- Job: keep water jets and alcohol out of a robot's base where a flat plate closes its rear opening.
- Datum: the plate's centre, x across, y up.
- The plate is 126 wide and 132 high with 20 mm corner radii.
- The opening runs from x = -55 to 55 and from y = -42 to 59. Its lower corners have a radius of 5, its upper ones 24.
- Four M4 screws sit at x = ±54, y = ±55.5. Each has a steel ring round it, 6.6 mm across and 1 mm thick, bonded to the base; the plate is pulled down onto these rings.
- The plate is thin, and its screws are up to 111 mm apart.
- Needed: 300 a year, and each should survive several openings.

With screws up to 111 mm apart, a stiff gasket would bow the plate and leak between them. Closed-cell silicone sponge needs only about 0.05 MPa to close by a third, and it springs back when the plate comes off. I use it 1.5 mm thick, since the rings hold the plate at 1 mm.

The outline stays 0.8 inside the plate's edge, where the squeezed sponge can bulge. The inside follows the opening exactly. That leaves a band 7.2 wide at the sides, 6.2 at the top and 23.2 at the bottom.

The four 6.6 holes slip over the bonded rings, which hold the gasket in place on an upright face. Beside the upper holes 3.5 mm of sponge still lies toward the opening, so a wet screw doesn't wet the inside.

Laser cutting from sheet needs no tool.

The part in build123d (millimetres):

```python
"""Square gasket."""

from build123d import *

PLATE_SIZE = (126, 132)
PLATE_CORNER = 20
PLATE_MIDDLE = 68
PLATE_SCREWS = (108, 111)


def outline(corners):
    """A face from (x, y, radius) corners."""
    face = Face(Wire.make_polygon([c[:2] for c in corners]))
    for x, y, radius in corners:
        if radius:
            face = face.fillet_2d(radius, [face.vertices().sort_by_distance((x, y, 0))[0]])
    return face


CLEARANCE = {3: 3.4, 4: 4.5, 5: 5.5}
GASKET = 1.5
GASKET_STOP = {3: 5.5, 4: 6.6}  # the rings that set the squeeze
WELL_ROOF = 16
SHELF = 10
PLATE_HOLES = [(i * PLATE_SCREWS[0] / 2, k * PLATE_SCREWS[1] / 2) for i in (-1, 1) for k in (-1, 1)]
BOX_OPENING = [(-55, WELL_ROOF + SHELF, 5), (55, WELL_ROOF + SHELF, 5), (55, 127, 24), (-55, 127, 24)]


def square_outline(inset=0, hole=CLEARANCE[4]):
    with BuildSketch() as sketch:
        RectangleRounded(PLATE_SIZE[0] - 2 * inset, PLATE_SIZE[1] - 2 * inset, PLATE_CORNER - inset)
        with Locations(*PLATE_HOLES):
            Circle(hole / 2, mode=Mode.SUBTRACT)
    return sketch.sketch


sketch = square_outline(0.8, GASKET_STOP[4]) - Pos(0, -PLATE_MIDDLE) * outline(BOX_OPENING)
thickness = GASKET

with BuildPart() as part:
    extrude(sketch, thickness, dir=(0, 0, 1))

result = part.part
```
